Signal lamps on a robot's corner covers shine through a window in a 3.5 mm plastic wall. The window is 31.6 mm wide and 56.6 mm high with 6 mm corners, and the lens must lie flush with the wall's outside, spread the light of the LEDs and withstand knocks from passing trolleys. Taking the window's centre on the outer face as datum, there is room behind the wall for 52 x 64 mm. The lens also carries the lamp's circuit board, 50 x 60 x 1.6 mm, on 2.9 mm tapping screws at 20 mm to the left and right; the board's front should lie 10 to 20 mm behind the datum. Each robot has eight lamps, so 4000 lenses are needed a year.

Polycarbonate takes knocks and can be moulded translucent white, and 4000 a year pay for a mould.

The lens is a shallow cap, 31 x 56 mm, that fills the window and ends flush outside. Behind the wall a flange of 48 x 62 mm, 2 mm thick, gives the bond its area and stops the lens from being pushed out. The cap is hollowed from behind to a 2 mm front, as thick as the flange, so it cools evenly and passes light evenly.

Two 6.4 mm bosses stand on the flange beside the hollow, where they throw no shadow in the window. They are 9 mm long, so the board's front lies 14.5 mm behind the face. Their tapered holes, 2.4 to 2.2 mm, suit the tapping screws. The cap's sides have 2° of draft, and the mould parts at the flange.

The model, in OpenSCAD:

```openscad
// Lamp lens. Its face lies on z = 0, flush with the wall's outside; the flange is bonded behind the wall and carries the board.

$fn = 96;
eps = 0.01;

COVER_WALL = 3.5;
LAMP_W = 31;
LAMP_H = 56;
LAMP_R = 6;
LENS_WALL = 2;
LENS_FLANGE = [48, 62];
LENS_SCREWS = [[-20, 0], [20, 0]];
LENS_BOSS_H = 9;

back = -COVER_WALL - LENS_WALL;

// Radius r at z = 0, narrowing upwards by the taper; runs on below z = 0 by under.
module tapered_cylinder(r, h, taper, under = 0) {
    translate([0, 0, -under])
        cylinder(h = h + under, r1 = r + under * tan(taper), r2 = r - h * tan(taper));
}

module tapered_block(size, r, h, taper, under = 0) {
    hull()
        for (x = [-1, 1], y = [-1, 1])
            translate([x * (size[0] / 2 - r), y * (size[1] / 2 - r), 0])
                tapered_cylinder(r, h, taper, under);
}

module screw_hole() {
    slope = (1.2 - 1.1) / LENS_BOSS_H;
    translate([0, 0, -eps])
        cylinder(h = LENS_BOSS_H + eps, r1 = 1.2 + eps * slope, r2 = 1.1);
}

difference() {
    union() {
        translate([0, 0, back])
            tapered_block(LENS_FLANGE, 4, LENS_WALL, 1);
        translate([0, 0, -COVER_WALL])
            tapered_block([LAMP_W, LAMP_H], LAMP_R, COVER_WALL, 2, eps);
        for (p = LENS_SCREWS)
            translate([p[0], p[1], back])
                mirror([0, 0, 1])
                    tapered_cylinder(3.2, LENS_BOSS_H, 1, eps);
    }
    translate([0, 0, back])
        tapered_block([LAMP_W - 2 * LENS_WALL, LAMP_H - 2 * LENS_WALL],
                      LAMP_R - LENS_WALL, COVER_WALL, 2, eps);
    for (p = LENS_SCREWS)
        translate([p[0], p[1], back - LENS_BOSS_H])
            screw_hole();
}
```
